- Carries the aperture marks of a lens and keeps the rotating aperture sleeve on the barrel. Datum: the front face of the barrel's flange.
- Flange: 38.96 mm across, 2.4 mm thick, with three conical seats, 1.5 mm wide, at 0, 120 and 240 degrees, 1.1 mm behind the datum.
- Sleeve: a 38 mm rim 1.1 mm thick, needing 0.1 mm of end play; ahead of it a 36.4 mm neck with the pointer dot 5.3 mm ahead of the datum.
- Focus ring around it: 43.7 mm bore, 48 mm outside. Its front edge comes up to 0.38 mm ahead of the datum, and screw heads inside it up to 2.6 mm behind.
- Marks, in degrees clockwise, seen from the front, from the sleeve's shut end, where the pointer stands 36 degrees clockwise of the seat at 0: f/22 5.0, f/16 20.2, f/11 30.5, f/8 39.3, f/5.6 49.9, f/3.5 65.6.
- Pushed forward by a click spring of about 1 N.
- 1,500 a year.

One turned aluminium piece can be both scale and retainer. Its bore steps from 39 mm on the flange to 38.2 mm round the sleeve's rim, then to 36.6 mm round the neck. The first step seats on the flange; the second stands 1.2 mm ahead and gives the rim its 0.1 mm of play.

Three M1.6 cone-point set screws enter the flange's seats and lock the cone both endwise and against turning. They need thread, so the skirt is 2.15 mm thick, and each screw engages nearly five turns. Its 43.3 mm outside slides within the focus ring with 0.2 mm all round.

The rim starts 0.5 mm ahead of the datum, so it clears the focus ring by 0.12 mm at the closest. That leaves the rim only 0.2 mm wide at 45.3 mm.

From there the face slopes to 37 mm beside the neck, where six short engraved marks end close to the pointer. Black anodising cuts glare, but it blackens the grooves too, so the marks are filled with white paint for contrast.

Bare marks couldn't be read as f-numbers, so each has its number engraved on the slope, 0.5 mm outside it, and filled likewise. The numbers are 1.5 mm high, in square strokes 0.2 mm wide, with their tops toward the pointer. Even the closest have 2 mm between them.

The part in FreeCAD (millimetres):

```python
"""Scale cone. z points forward from the rear of the skirt, which is 2.5 mm behind the brief's datum."""

import FreeCAD as App
import Part
from FreeCAD import Vector
from math import acos, asin, atan2, cos, degrees, radians, sin, tan

CLEAR = 0.2
EDGE = 0.2
SCREW = 1.6
F_STOPS = (22, 16, 11, 8, 5.6, 3.5)
TICK_DEEP = 0.11
TICK_ANGLE = 120
FOCAL = 35
STOP_TO_PUPIL = 0.82
FLANGE_D = 39
END_PLAY = 0.1
PIVOT_R = 11
DRIVE_ARM = complex(-7.7, 10.7)  # from pivot to driving pin, wide open
OVERRUN, HEXAGON = 5, 0.95  # degrees that the sleeve turns beyond f/22; width of a hexagon over that of a circle of its area
NECK_D = 36.4
DOT_AT = -36
RIM_D = 38
RIM_T = 1.1
CONE_D, CONE_L, CONE_TOP_D, MARK_R = 45.3, 5.8, 37, (18.7, 19.3)
CONE_Z, CONE_RIM = 3, 0.2  # the rim clears the focus ring at its foremost place
CONE_SKIRT_D = 43.3
CONE_SEAT = 2.5
SET_SCREW_Z = 1.4
SET_SCREWS = (0, 120, 240)
NUMBER_H, NUMBER_GAP, NUMERAL_GAP = 1.5, 0.5, 0.3  # height, space below the mark, space between numerals
# Square numerals: the width of a block, and the parts of it that aren't engraved, as (left, low, right, high)
NUMERALS = {
    ".": (0.2, [(0, 0.2, 0.2, 1.5)]),
    "1": (0.4, [(0, 0, 0.2, 1.3)]),
    "2": (0.8, [(0, 0.85, 0.6, 1.3), (0.2, 0.2, 0.8, 0.65)]),
    "3": (0.8, [(0, 0.85, 0.6, 1.3), (0, 0.2, 0.6, 0.65)]),
    "5": (0.8, [(0.2, 0.85, 0.8, 1.3), (0, 0.2, 0.6, 0.65)]),
    "6": (0.8, [(0.2, 0.85, 0.8, 1.3), (0.2, 0.2, 0.6, 0.65)]),
    "8": (0.8, [(0.2, 0.85, 0.6, 1.3), (0.2, 0.2, 0.6, 0.65)]),
}


def phase(point):
    return atan2(point.imag, point.real)


def blade_swing(stop):
    """Degrees by which a blade has swung in at this f-number. The opening goes from round to six-sided as it closes."""
    share = F_STOPS[-1] / stop
    return 2 * degrees(asin(OPEN_R * (1 - share * (HEXAGON + (1 - HEXAGON) * share)) / 2 / PIVOT_R))


def driving_pin(stop):
    swing = radians(blade_swing(stop))
    return PIVOT_R + DRIVE_ARM * complex(cos(swing), sin(swing))


def sleeve_turn(stop):
    """Degrees from the sleeve's end stop to this f-number."""
    pin = driving_pin(stop)
    return DRIVE_ANGLE - degrees(phase(pin) - acos(DRIVE_R / abs(pin)))


OPEN_R = STOP_TO_PUPIL * FOCAL / F_STOPS[-1] / 2
DRIVE_R, DRIVE_ANGLE = abs(driving_pin(F_STOPS[0])), degrees(phase(driving_pin(F_STOPS[0]))) + OVERRUN
STOP_TURNS = [sleeve_turn(stop) for stop in F_STOPS]


def section(*corners):
    """Half section of a turned piece, as a face in the xz plane. A corner is (diameter, z) or (diameter, z, chamfer);
    the outside runs from rear to front, then the bore runs back."""
    points, line = [Vector(corner[0] / 2, 0, corner[1]) for corner in corners], []
    for k, (point, corner) in enumerate(zip(points, corners)):
        ways = [points[k - 1] - point, points[(k + 1) % len(points)] - point]
        line += [point + way.normalize() * corner[2] for way in ways] if corner[2:] else [point]
    return Part.Face(Part.makePolygon(line + line[:1]))


def vee(start, end, deep, angle):
    """An engraved groove under the line from start to end, both (radius, z)."""
    origin = Vector(start[0], 0, start[1])
    way, high = Vector(end[0], 0, end[1]) - origin, deep + 0.02
    half = high * tan(radians(angle / 2))
    out = Vector(way.z, 0, -way.x).normalize()
    bottom, top = origin - out * deep, origin + out * (high - deep)
    side = Vector(0, half, 0)
    return Part.Face(Part.makePolygon([bottom, top - side, top + side, bottom])).extrude(way)


def block(left, low, right, high):
    """A prism through the slope's surface, outside the mark on the x axis. Heights are from the foot of the numbers."""
    (r, z), (top_r, top_z) = MARK
    up, out = Vector(top_r - r, 0, top_z - z), Vector(top_z - z, 0, r - top_r)
    corner = Vector(left, low - NUMBER_H - NUMBER_GAP, -TICK_DEEP)
    prism = Part.makeBox(right - left, high - low, 2 * TICK_DEEP, corner)
    prism.Placement = App.Placement(Vector(r, 0, z), App.Rotation(Vector(0, 1, 0), up, out, "ZXY"))
    return prism


def number(stop):
    """The numerals of an f-number, centred on the mark on the x axis, with their tops toward it."""
    signs, numerals = str(stop), []
    left = -(sum(NUMERALS[sign][0] for sign in signs) + NUMERAL_GAP * (len(signs) - 1)) / 2
    for sign in signs:
        wide, blanks = NUMERALS[sign]
        numeral = block(left, 0, left + wide, NUMBER_H)
        for start, low, end, high in blanks:
            numeral = numeral.cut(block(left + start, low, left + end, high))
        numerals.append(numeral)
        left += wide + NUMERAL_GAP
    return numerals


SCALE_CONE = section((CONE_SKIRT_D, 0, EDGE), (CONE_SKIRT_D, CONE_Z), (CONE_D, CONE_Z), (CONE_D, CONE_Z + CONE_RIM), (CONE_TOP_D, CONE_L),
                     (NECK_D + CLEAR, CONE_L), (NECK_D + CLEAR, CONE_SEAT + END_PLAY + RIM_T, 0.1), (RIM_D + CLEAR, CONE_SEAT + END_PLAY + RIM_T),
                     (RIM_D + CLEAR, CONE_SEAT), (FLANGE_D, CONE_SEAT), (FLANGE_D, 0, EDGE))
MARK = [(r, CONE_L - (2 * r - CONE_TOP_D) / (CONE_D - CONE_TOP_D) * (CONE_L - CONE_Z - CONE_RIM)) for r in MARK_R[::-1]]

cone = SCALE_CONE.revolve(Vector(0, 0, 0), Vector(0, 0, 1), 360)

screw_hole = Part.makeCylinder(SCREW / 2, CONE_D / 2, Vector(0, 0, SET_SCREW_Z), Vector(1, 0, 0))
for angle in SET_SCREWS:
    cone = cone.cut(screw_hole.rotated(Vector(0, 0, 0), Vector(0, 0, 1), angle))

tick = vee(*MARK, TICK_DEEP, TICK_ANGLE)
for stop, turn in zip(F_STOPS, STOP_TURNS):
    for engraved in (tick, *number(stop)):
        cone = cone.cut(engraved.rotated(Vector(0, 0, 0), Vector(0, 0, 1), DOT_AT - turn))

result = cone
Part.show(result)
```
